- Turned by a hand knob, it raises and lowers a carriage on a packing machine and must hold its height when let go.
- Datum: inner face of the upper plate, z up. The lower plate's inner face is at z = −214. Both plates are at least 15 mm thick.
- Each plate has a polymer bush, 8 mm bore, 6.5 mm deep, with a 1 mm flange on the inner face.
- The carriage slides on its own rods. It has a 13 mm through bore, and a seat for a bronze nut 18 mm across and 20 mm long, threaded to suit.
- On the upper plate (15 mm): an indicator 29 mm high with an 8 mm hollow shaft and 6 mm collar, then a 15 mm knob of the same bore. A clamp lever presses on the shaft at z = 10.
- Load: 5 kg down, or 20 N up. Setting to a tenth or two of a millimetre.
- 180 a year. Damp wiping.

The 13 mm bore allows an M12 thread, and its standard 1.75 mm pitch is fine enough to set by hand. On a 10.9 mm pitch diameter the lead angle is 2.9°. Friction of 0.15 on flanks that lean 30° corresponds to 9.8°, so the carriage can't turn the screw. Raising 50 N takes about 50 × 5.4 × tan 12.7° = 61 N mm in the thread and 50 × 4.5 × 0.15 = 34 N mm under the lower shoulder. That makes 95 N mm, which is easy on a knob.

Stainless resists wet cloths, and it won't gall in a bronze nut. The screw is turned between centres from one bar, 287 mm long, with a centre hole in each end.

Both journals are 8 mm. The lower one goes 8 mm into its plate. The upper one runs past the clamp lever and through indicator and knob to z = 65, flush with the knob. A 10 mm shoulder at each end of the thread faces a bush flange with 0.15 mm of play, so thrust is taken in both directions. The two gaps together let the screw float 0.3 mm. The 5 kg keeps it down on the lower flange, but 20 N up would lift the carriage by more than the tenth or two allowed, so the clamp lever must be tightened after each setting. At a friction of 0.15 it holds the screw once it presses with 20 / 0.15 = 133 N, which takes only a light pull.

The part in build123d (millimetres):

```python
"""Lift screw."""

from math import cos, pi
from build123d import *

CENTRE_D = 2.5
LEAD_M = 12
LEAD_JOURNAL = 8
END_PLAY = 0.15
STAGE_T = 15
LIFT_SPAN = 214
BUSH_FLANGE = 1
DIAL_H = 29
DIAL_COLLAR = 6
KNOB_H = 15
CUT = Mode.SUBTRACT


def outline(points):
    """A closed sketch through (u, v) or (u, v, corner radius)."""
    with BuildSketch() as shape:
        Polygon(*[p[:2] for p in points], align=None)
        for u, v, radius in [p for p in points if len(p) > 2 and p[2]]:
            fillet(shape.vertices().sort_by_distance((u, v, 0))[0], radius)
    return shape.sketch


def turned(profile, mode=Mode.ADD):
    """Revolves (radius, z) about z."""
    revolve(Plane.XZ * outline(profile), Axis.Z, mode=mode)


def centre_hole(z, into):
    turned([(0, z), (CENTRE_D / 2, z), (0, z + into * CENTRE_D * cos(pi / 6))], CUT)


span = LIFT_SPAN

r, low, high, top = LEAD_JOURNAL / 2, BUSH_FLANGE + END_PLAY - span, -BUSH_FLANGE - END_PLAY, STAGE_T + DIAL_H + DIAL_COLLAR + KNOB_H
with BuildPart() as screw:
    turned([(0, -span - 8), (r - 0.5, -span - 8), (r, -span - 7.5), (r, low), (5, low), (LEAD_M / 2, low + 1), (LEAD_M / 2, high - 1), (5, high), (r, high),
            (r, top - 0.5), (r - 0.5, top), (0, top)])
    centre_hole(top, -1)
    centre_hole(-span - 8, 1)

result = screw.part
```
